Please design the frame round a laboratory instrument's touchscreen. It also holds the mains switch, so flammability matters. Users touch it with gloves on all day. The instrument runs on organic solvents, such as ethyl acetate and acetone, and the gloves carry traces of them.

Take the middle of the front face's lower edge as datum, with u to the right, v up and depth backward. The frame ends against a flat sheet 42 mm back, and has 272 × 230 mm of room.

The screen's case is 236 × 176 × 14 mm, centred at v 115, with its glass 3.2 mm deep; the active area is 211 × 158 mm. The case has four ears with 3.4 mm holes at u ±124, v 59 and 171. Their front faces lie 13 mm deep. The screen is fixed to the sheet and will carry the frame.

A snap-in rocker needs a 19.2 × 12.9 mm opening at u 94, v 12. A USB socket needs 14.4 × 8.4 mm at u −84, v 12. Both grip a 3 mm panel. We build 300 a year, and there is a tooling budget for this part.

A deep, rounded shell with bosses and snap-in openings suits injection moulding, and the tooling budget allows it at 300 a year. Unfilled PBT of a V-0 grade is chosen because the shell encloses the mains switch and is touched with solvent on the gloves. ABS V0 would meet the need for flammability but not the solvents: ethyl acetate and acetone soften ABS, and crack it where it is stressed, as round the snap-in switch. PBT withstands traces of both. It shrinks by nearly 2% in the mould, against about 0.5% for ABS, so the tool is cut larger by that much; the model below has the part's finished size.

The switch and socket grip 3 mm, so that becomes the wall throughout. The front is 266 × 223 mm. Its sides open backward at 2° to leave the tool, which makes the rear edge about 269 × 226 mm, still inside the room given.

The window is 212 × 162 mm, just larger than the active area. Its edge is bevelled at 60° from the face's normal, widening it by 3.8 mm a side at the front so that a gloved finger reaches the screen's border.

Four bosses reach back to the ears at 13 mm. They are 6 mm across at the tip, with tapered holes of about 2.3 mm for 2.9 mm thread-forming screws, so no inserts are needed. A 0.8 mm radius eases each boss's root.

CAD program (build123d, mm):

```python
"""Bezel, lying face up: X is u, Y is v, and depth runs toward -Z from the front face at Z 0."""

from itertools import product as combinations
from build123d import *

DOWN = (0, 0, -1)
PILOT_HOLE = 2.3
BEZEL_W = 266
BEZEL_H = 223
BEZEL_D = 42
BEZEL_WALL = 3
BEZEL_DRAFT = 2
SCREEN = (212, 162)
SCREEN_V = 115
DISPLAY_EAR = 13
ROCKER_AT, ROCKER_HOLE, USB_AT, USB_HOLE = (94, 12), (19.2, 12.9), (-84, 12), (14.4, 8.4)


def pair(spacing, middle=0):
    return middle - spacing / 2, middle + spacing / 2


def seats(way, x, y, z):
    """Places for screws and fittings whose heads face that way: each combination of the coordinates."""
    rows = [v if isinstance(v, (tuple, list)) else (v,) for v in (x, y, z)]
    return [Location(Plane(point, z_dir=way)) for point in combinations(*rows)]


def sunk(places, depth):
    return [at * Pos(0, 0, -depth) for at in places]


DISPLAY_BOSSES = seats(DOWN, pair(248), pair(112, SCREEN_V), -DISPLAY_EAR - 1)


def panel(u, v, r=0, mode=Mode.ADD):
    """A rectangle of a sketch, between two values each way."""
    with Locations((sum(u) / 2, sum(v) / 2)):
        size = abs(u[1] - u[0]), abs(v[1] - v[0])
        RectangleRounded(*size, r, mode=mode) if r else Rectangle(*size, mode=mode)


def bezel_form(wall=0):
    with BuildPart() as form:
        with BuildSketch(Plane.XY.offset(-wall)) as face:
            panel(pair(BEZEL_W - 2 * wall), (wall, BEZEL_H - wall), 6 - wall)
        extrude(face.sketch, BEZEL_D - wall, dir=DOWN, taper=-BEZEL_DRAFT)
        fillet(form.edges().group_by(Axis.Z)[-1], 4.5 - wall)
    return form.part


def bezel_openings():
    with BuildPart() as openings:
        with BuildSketch(Plane.XY.offset(-BEZEL_WALL)) as holes:
            panel(pair(SCREEN[0]), pair(SCREEN[1], SCREEN_V), 1)
            for (u, v), (width, height) in ((ROCKER_AT, ROCKER_HOLE), (USB_AT, USB_HOLE)):
                panel(pair(width, u), pair(height, v))
        extrude(holes.sketch, BEZEL_WALL)
        with BuildSketch(Plane.XY.offset(0.8 - BEZEL_WALL)) as bevel:
            panel(pair(SCREEN[0]), pair(SCREEN[1], SCREEN_V), 1)
        extrude(bevel.sketch, BEZEL_WALL - 0.8, taper=-60)
    return openings.part


with BuildPart() as bezel:  # unfilled PBT, V-0; drawn at its finished size, so the tool adds the shrinkage
    add(bezel_form())
    add(bezel_form(BEZEL_WALL), mode=Mode.SUBTRACT)
    bosses, height = sunk(DISPLAY_BOSSES, 1), DISPLAY_EAR - BEZEL_WALL
    with Locations(*bosses):
        Cone(3.15, 3, height, align=(Align.CENTER, Align.CENTER, Align.MAX))
    fillet(bezel.edges(Select.LAST).filter_by(GeomType.CIRCLE).group_by(Axis.Z)[-1], 0.8)
    with Locations(*bosses):
        Cone(PILOT_HOLE / 2 - 0.06, PILOT_HOLE / 2 + 0.06, height + 0.5, align=(Align.CENTER, Align.CENTER, Align.MAX), mode=Mode.SUBTRACT)
    add(bezel_openings(), mode=Mode.SUBTRACT)

result = bezel.part
```
